- Joins two flat body panels from behind, where a vehicle's nose meets its cheek.
- Both panels are 2 thick. Their inner faces meet at an inside angle of 120.3°.
- Datum: the line where those inner faces meet. Each panel has one 5.5 hole for an M5 screw, 26 from the line. Both holes lie on one line square to it.
- Screws go in from outside. A mechanic must be able to take off either panel without holding anything behind it.
- Load: a 200 N push on the cheek is shared by three such fixings, about 70 N each, square to the panel.
- Spray and mud reach the inside.
- Two per corner, two corners: 120 a year.

With nobody holding a nut behind the panel, the strap itself must carry the threads. Each leg has a 6.4 mm hole for a self-clinching M5 nut, 26 mm from the corner line. That makes it a short folded angle rather than a loose plate and nuts.

I bend it through 59.7°, so both legs lie flat on the panels' inner faces. The bend's outer radius is 6 mm and stays clear of the corner.

The strap is 22 mm wide and 3 mm thick, in 5052-H32. A 70 N push on the cheek bends it most at the nose panel's screw. The push passes that screw at 26 + 26 × cos 59.7° = 39 mm, which makes 2.7 N m. The nut's hole leaves 15.6 mm of the width there.

In 2 mm sheet, like the panels', the modulus at the hole would be 10.4 mm³ and the stress 263 MPa. That is above the alloy's yield of about 190 MPa, so the push could bend the strap for good. In 3 mm the modulus is 23.4 mm³ and the stress 117 MPa.

Each leg runs 10 mm past its nut. Both legs are equal, so it fits either way round. It is tumbled to take off the burrs and left bare.

The part in CadQuery (millimetres):

```python
"""Corner strap."""

from math import acos, cos, degrees, radians, sin, tan
import cadquery as cq

NOSE_LEAN = 22
CHEEK_SWEEP = 33
CORNER_LEG = 26
CORNER_T = 3  # in 2 the strap would yield at the nose panel's screw
STRAP_W = 22
CORNER_ANGLE = degrees(acos(cos(radians(NOSE_LEAN)) * sin(radians(CHEEK_SWEEP))))
CLINCH = {4: 5.4, 5: 6.4}  # holes for self-clinching nuts


def setback(angle, t):
    """From a bend's outer corner to where its radius starts."""
    return 2 * t * tan(radians(abs(angle)) / 2)


angle = radians(CORNER_ANGLE)
leg = CORNER_LEG
length = leg + 10

# the bend's outer corner is at the origin, its inner corner half a setback along
inner = (setback(CORNER_ANGLE, CORNER_T) / 2, CORNER_T)
tip = (-length * cos(angle), length * sin(angle))
strap = (
    cq.Workplane("XZ")
    .polyline([
        (0, 0),
        (length, 0),
        (length, CORNER_T),
        inner,
        (tip[0] + CORNER_T * sin(angle), tip[1] + CORNER_T * cos(angle)),
        tip,
    ])
    .close()
    .extrude(STRAP_W / 2, both=True)
)

# inner radius t, outer radius 2t
strap = strap.edges("|Y").edges(cq.selectors.NearestToPointSelector((0, 0, 0))).fillet(2 * CORNER_T)
strap = strap.edges("|Y").edges(cq.selectors.NearestToPointSelector((inner[0], 0, inner[1]))).fillet(CORNER_T)

# a clinch nut's hole in each leg
flange = cq.Plane(origin=(0, 0, 0), xDir=(0, 1, 0), normal=(sin(angle), 0, cos(angle)))
result = (
    strap
    .cut(cq.Workplane("XY").center(leg, 0).circle(CLINCH[5] / 2).extrude(CORNER_T))
    .cut(cq.Workplane(flange).center(0, leg).circle(CLINCH[5] / 2).extrude(CORNER_T))
)
```
